Four small spools turn on a fixed steel axle across a prosthetic forearm. This part holds one end of the axle in the forearm's rail.

Measured along the axle, from the face on which the last spool's bush runs:

- Bush flange: 11 mm in diameter, running dry against that face at 0.
- Axle: 5 mm h6, hardened; its end lies at 6.1 mm. It must neither turn nor creep out.
- Rail: from 2.1 to 9.1 mm. Nothing may stand out beyond 9.1.
- Notch in the rail: 8.4 mm wide, open at the top, its floor 4 mm below the axle's centre. The part drops in with the axle.
- Load: up to 347 N along the arm, square to the axle, held for minutes.
- Temperature up to 85 °C. The axle must stay insulated from the rail.

The need is 40 a year.

Lasting load at 85 °C together with insulation points to polycarbonate. The part is mostly round, so it is turned from bar and then milled square.

- The neck is 10.5 mm in diameter. From 1.8 mm outward it is milled to an 8 mm square, which drops into the 8.4 mm notch, rests on its floor and can't turn.
- The shoulder left by the milling stands 0.3 mm inside the rail and stops the part once it has slid that far outward. The part is therefore 8.8 mm long, so that its outer end then lies at 9.1 mm, flush with the rail. A part 9.1 mm long would stand out to 9.4 mm, 0.3 mm too far.
- The blind bore is 4.97 mm, a light press on the axle, and 6.1 mm deep, so its floor locates the axle's end. 2.7 mm of plastic remains beyond it.
- Less the chamfers of bore and axle, 0.5 mm each, the axle bears on 5 x 5.1 mm: 347 / 25.5 = 13.6 MPa. I take 14 MPa as the lasting limit, so this is the part's tightest point.
- Chamfers of 0.5 mm lead in the axle and ease the outer end.

The model, in CadQuery:

```python
"""Spool end."""

import cadquery as cq

BODY_HALF = 38
LEAD_IN = 0.5  # chamfer at the bore's mouth and round the outer end
PLAY = 0.3
RAIL_WIDTH = 7
SPOOL_D = 17.6
SPOOL_END = 8
SPOOL_NECK, SPOOL_SHOULDER = 10.5, BODY_HALF - RAIL_WIDTH - PLAY  # the square ends are milled on this diameter, up to a shoulder inside the rail
SPOOL_ROOM = 57.8
AXLE_L = 70
AXLE_SEAT = 4.97


def make_spool_end():
    """Along x, from the face that the outer bush runs against; its square lies in a rail's notch."""
    length, collar, depth = (x - SPOOL_ROOM / 2 for x in (BODY_HALF - PLAY, SPOOL_SHOULDER, AXLE_L / 2))  # flush with the rail once the shoulder meets it
    end = (
        cq.Workplane("YZ")
        .circle(SPOOL_NECK / 2)
        .extrude(length)
        .faces(">X")
        .edges()
        .chamfer(LEAD_IN)
        .faces("<X")
        .workplane()
        .hole(AXLE_SEAT, depth)
        .faces("<X")
        .edges(cq.selectors.RadiusNthSelector(0))
        .chamfer(LEAD_IN)
    )
    milling = (
        cq.Workplane("YZ", origin=(collar, 0, 0))
        .circle(SPOOL_D / 2)
        .rect(SPOOL_END, SPOOL_END)
        .extrude(length - collar)
    )
    return end.cut(milling)


result = make_spool_end()
```
